Please design the cable guide for a robot's forearm joint. A 14 mm bundle of wires and air tubes runs along the joint's axis and twists by up to 190° each way. It must not touch the hollow shaft that spins round it at about 3,100 rpm.

The guide is carried by the forearm and turns with it. Zero is the floor of the 56 mm wide recess in the forearm's rear end; distances run backwards from there. The forearm has an 18 mm bore through a 16 mm wall in front of that floor. The spinning shaft, 19 mm bore, lies from 16 to 71 mm. A fixed plate with a 24 mm hole follows from 76 to 80 mm, and the bundle must be guided past that too.

Nothing can support the rear end. Reckon with a side pull of 10 N there from the wires. The guide is fitted from behind, before the reducer.

The space is a ring between a 14 mm bundle and a 19 mm bore, so the wall has to be thin. I turn the pipe from 6061-T6 bar with an 18 mm outside and a 15.5 mm bore. That leaves 0.75 mm round the bundle, 0.5 mm to the spinning shaft and a wall of 1.25 mm.

It is held at the front only. The front 14 mm measures 18.05 mm and is pressed into the forearm's 18 mm bore. A 21 mm collar, 2 mm thick, comes to rest on the recess's floor and sets the depth.

The rear end lies 82 mm back, 2 mm past the fixed plate. With 10 N there it bends by 10 × 82³ / (3 × 69,000 × 2,320) = 0.01 mm, far less than the 0.5 mm gap. The edges of the bore are chamfered at both ends, where the bundle enters and leaves.

The part in CadQuery (millimetres):

```python
"""J4 pipe, the cable guide. z runs forward along the joint's axis, and the recess's floor lies at z = 112: a place d mm behind the floor is at z = 112 - d."""

import cadquery as cq

LEAD_IN = 0.5
J4_TIGHT = 0.025

J4_PIPE_D, J4_PIPE_BORE, J4_PIPE_END = 18, 15.5, 30
ROOM_BACK = -128
J4_RECESS = 112
J4_PIPE_COLLAR = 21
J4_PIPE_PROFILE = [(J4_PIPE_BORE / 2, J4_PIPE_END), (J4_PIPE_D / 2, J4_PIPE_END), (J4_PIPE_D / 2, J4_RECESS - 2), (J4_PIPE_COLLAR / 2, J4_RECESS - 2),
                   (J4_PIPE_COLLAR / 2, J4_RECESS),
                   (J4_PIPE_D / 2 + J4_TIGHT, J4_RECESS), (J4_PIPE_D / 2 + J4_TIGHT, -ROOM_BACK - 2), (J4_PIPE_BORE / 2, -ROOM_BACK - 2)]

result = (
    cq.Workplane("XZ")
    .polyline(J4_PIPE_PROFILE)
    .close()
    .revolve(360, (0, 0, 0), (0, 1, 0))
    .faces("<Z or >Z")
    .edges()
    .chamfer(LEAD_IN)
)
```
